Inside a weatherproof control cabinet, 716 wide and 694 high between its walls, a flat ledge must run all round behind the door. From the cabinet's centre, x across and z up: the door presses a rubber seal 12 wide onto the ledge, lying 2 in from the walls. Inside the seal two sheet panels, together 660 x 660, close the front. They are held by M5 screws at x ±321 and z 300, -80, -145 and -300, put in from the front, with no access behind. The switchgear comes ready-built on a plate 620 x 620 and has to go in through the ledge. The panels and their instruments weigh under 10 kg. No water may pass between ledge and cabinet. We need 200 a year.

The hole comes first. The switchgear plate is 620 square, so the hole is 624 square, 2 mm clear all round. That leaves a ledge 46 wide at the sides and 35 at top and bottom. The seal takes the outer 14 mm. The panels lap the inner edge by 18, and keep 3 mm from the seal at top and bottom.

The screws need threads in the ledge itself, since nobody can hold a nut behind it. In 4 mm of S235 an M5 thread has five turns, enough for panels of this weight. The screw line is 9 mm from the hole's edge.

It is one flat laser-cut piece without joints, so the seal has an unbroken face. Its outer edge fits the cabinet's walls, where a continuous weld keeps water out. The eight holes are drilled and tapped, and masked when the frame is powder-coated.

The model, in build123d:

```python
"""Seal frame."""

from build123d import *

SHEET_THREAD = 5
CONTROL_W = 716
CONTROL_H = 694
SEAL_FRAME_T = 4
SEAL_FRAME_BORE = 624
FASCIA_PITCH = 642
FASCIA_ROWS = (-80, 300)
COVER_ROWS = (-300, -145)
Y = Vector(0, 1, 0)
CUT = Mode.SUBTRACT


def about(size, middle=0):
    return middle - size / 2, middle + size / 2


def across(axis, at):
    """The plane square to X, Y or Z; its coordinates are the two other axes, in the order x, y, z."""
    return Plane.YZ.offset(at) if axis.X else Plane.XZ.offset(-at) if axis.Y else Plane.XY.offset(at)


def pads(axis, span, size, places=((0, 0),), radius=0, mode=Mode.ADD):
    """Rectangles, extruded along an axis."""
    with BuildSketch(across(axis, min(span))) as sketch:
        with Locations(*places):
            RectangleRounded(*size, radius) if radius else Rectangle(*size)
    extrude(sketch.sketch, abs(span[1] - span[0]), dir=axis, mode=mode)


def rounds(axis, span, d, places=((0, 0),), bore=0, mode=Mode.ADD):
    """Circles or rings, extruded along an axis."""
    with BuildSketch(across(axis, min(span))) as sketch:
        with Locations(*places):
            Circle(d / 2)
            if bore:
                Circle(bore / 2, mode=CUT)
    extrude(sketch.sketch, abs(span[1] - span[0]), dir=axis, mode=mode)


def holes(axis, span, d, places=((0, 0),)):
    rounds(axis, span, d, places, mode=CUT)


FASCIA_SCREWS, COVER_SCREWS = ([(x, z) for x in about(FASCIA_PITCH) for z in rows] for rows in (FASCIA_ROWS, COVER_ROWS))

with BuildPart() as frame:
    pads(Y, (0, SEAL_FRAME_T), (CONTROL_W, CONTROL_H))
    pads(Y, (0, SEAL_FRAME_T), (SEAL_FRAME_BORE, SEAL_FRAME_BORE), radius=4, mode=CUT)
    holes(Y, (0, SEAL_FRAME_T), SHEET_THREAD, FASCIA_SCREWS + COVER_SCREWS)

result = frame.part
```
